On a therapy glove, a wrist strap 25 mm wide and 1.5 mm thick is drawn round by hand and must not wander sideways; this part guides it at one point on the cloth wrap beneath. The strap's outer face runs 2.2 mm above the wrap, and along one side of the strap's path the wrap carries an edging tape that stands 0.7 mm proud. The strap's tension runs past the part, which touches skin and sleeves in daily use, and 20,000 are needed a year.

The keeper only has to form a low loop that the strap slides through, so soft cloth does the job and leaves nothing hard at the wrist. It is a plain strip of 1 mm fabric, 8 mm wide, die-cut flat and folded into a U, with its ends turned outward, when it is sewn on.

Inside, the loop is 26 mm wide, which gives the 25 mm strap 0.5 mm at each side. Its top lies directly on the strap's outer face, 2.2 mm above the wrap. The two legs differ: one is 3.3 mm high, from the wrap to the top of the loop, and the other 2.6 mm, from the edging tape. Each figure includes 0.1 mm by which the stitches draw the turned end into the soft cloth beneath. The 0.7 mm difference keeps the loop level. The upper corners turn with an outside radius of 1.5 mm. On the tape the loop drops only 1.6 mm to the upper face of the turned end, so a radius of 2 mm would leave no height for the turn outward.

Each end of the strip is a flap that reaches 4 mm outward from its leg, away from the strap, and is stitched down flat, one on the wrap and one on the edging tape. Legs that ended square on the cloth beneath could not be sewn on by machine: they would offer the needle only a cut edge 1 mm thick. Between leg and flap the cloth is folded sharply, and the stitches hold the fold.

The model, in CadQuery:

```python
"""Strap keeper, drawn on its side: x is the height above the wrap, y runs along the strap, and z across it.

The origin lies at the foot of the longer leg, on its outer face.
"""

import cadquery as cq

STRAP_W = 25
KEEPER_W = 8
KEEPER_CLOTH = 1
KEEPER_FLAP = 4  # each end is turned outward so far from its leg, and stitched down
FOLD_R = 0.1  # the sharp fold between leg and flap
BEND_R = 1.5  # the outer face's bend between leg and top
TAPE_STEP = 0.7  # the flap on the edging tape lies so much higher

flap = KEEPER_FLAP - FOLD_R
fold_out = FOLD_R + KEEPER_CLOTH
bend_in = BEND_R - KEEPER_CLOTH

result = (
    cq.Workplane("XZ")
    # From the flap on the wrap, over the strap, to the flap on the edging tape
    .moveTo(KEEPER_CLOTH, KEEPER_FLAP)
    .vLine(-flap)
    .tangentArcPoint((FOLD_R, -FOLD_R))
    .hLine(TAPE_STEP)
    .tangentArcPoint((BEND_R, -BEND_R))
    .vLine(-STRAP_W)
    .tangentArcPoint((-BEND_R, -BEND_R))
    .tangentArcPoint((-FOLD_R, -FOLD_R))
    .vLine(-flap)
    # Back along the inner face
    .hLine(-KEEPER_CLOTH)
    .vLine(flap)
    .tangentArcPoint((fold_out, fold_out))
    .tangentArcPoint((bend_in, bend_in))
    .vLine(STRAP_W)
    .tangentArcPoint((-bend_in, bend_in))
    .hLine(-TAPE_STEP)
    .tangentArcPoint((-fold_out, fold_out))
    .vLine(flap)
    .close()
    .extrude(KEEPER_W / 2, both=True)
)
```
